Forty times a year we need the fitting that joins the end of a race car's steering rack to a tie rod. The rack is 19.96 mm round with an M10 thread 22 mm deep in its end; 40 mm beyond that end lies the centre of the tie rod's ball, bored 10 mm across the rack's axis, 30 mm wide over its spacers and set in an eye 28 mm across. At full travel a flat face 4 mm behind the rack's end must meet a fixed tube, 32 mm outside, that surrounds the rack. Steering pushes and pulls with up to 2.9 kN, in spray and dirt.

The tie rod's ball needs support on both sides, so this is a fork, milled from 6061-T6. Its gap is 30.2 mm with a 1 mm lead-in, and its ears are 10.9 mm thick. The cross hole is reamed to 10 mm in a jig, so that both ears carry the bolt.

A 20.05 mm pilot, 4 mm deep, centres the fork on the rack and puts its back where the fixed tube must stop it. One M10 screw from inside the fork holds it, through a 10.5 mm hole. The base is 14 mm thick: the screw's 10 mm head then ends 6 mm short of the rod's eye.

The base is the weakest place. Half the pull, 1.47 kN, acts 20.6 mm from the middle: 30 N m. Counting only 10 mm of thickness over the pilot and 17.5 mm of width beside the hole, that makes about 104 MPa, less than half of what the alloy bears.

The part in FreeCAD (millimetres):

```python
"""Rack clevis. z outward from its back, the bolt along y."""

import FreeCAD as App
import Part
from FreeCAD import Vector

PIVOT_Y = 205
JOINT_W = 30
JOINT_BOLT = 10
FORK_GAP, FORK_W, FORK_LEAD = JOINT_W + 0.2, 52, 1  # the milled forks, reamed H7 for an ISO 7379 screw whose shoulder carries both ears
RACK_D = 20
RACK_END_Y = 165
CLEVIS_PILOT, CLEVIS_BASE, CLEVIS_W = 4, 14, 28


def disc(d, z0, z1):
    return Part.makeCylinder(d / 2, z1 - z0, Vector(0, 0, z0))


CLEVIS_HALF = FORK_W / 2


def fork(body, width, floor, tip, ball):
    """Cuts the slot between two ears, with its lead-in, and the hole for their bolt, which runs along y."""
    half = FORK_GAP / 2
    side = [(half, floor), (half, tip - FORK_LEAD), (half + FORK_LEAD, tip)]
    corners = [Vector(-width, y, z) for y, z in side + [(-a, z) for a, z in side[::-1]]]
    slot = Part.Face(Part.makePolygon(corners + corners[:1])).extrude(Vector(2 * width, 0, 0))
    bolt = Part.makeCylinder(JOINT_BOLT / 2, FORK_W, Vector(0, -CLEVIS_HALF, ball), Vector(0, 1, 0))
    return body.cut(slot).cut(bolt)


CLEVIS_BALL = PIVOT_Y - RACK_END_Y + CLEVIS_PILOT

tip = CLEVIS_BALL + CLEVIS_W / 2
clevis = Part.makeBox(CLEVIS_W, FORK_W, tip, Vector(-CLEVIS_W / 2, -CLEVIS_HALF, 0))
upright = [e for e in clevis.Edges if abs(e.CenterOfMass.z - tip / 2) < 0.001]
clevis = clevis.makeFillet(3, upright)
clevis = fork(clevis, CLEVIS_W, CLEVIS_BASE, tip, CLEVIS_BALL)
clevis = clevis.cut(disc(RACK_D + 0.05, 0, CLEVIS_PILOT))
clevis = clevis.cut(disc(10.5, 0, CLEVIS_BASE))

result = clevis.removeSplitter()
Part.show(result)
```
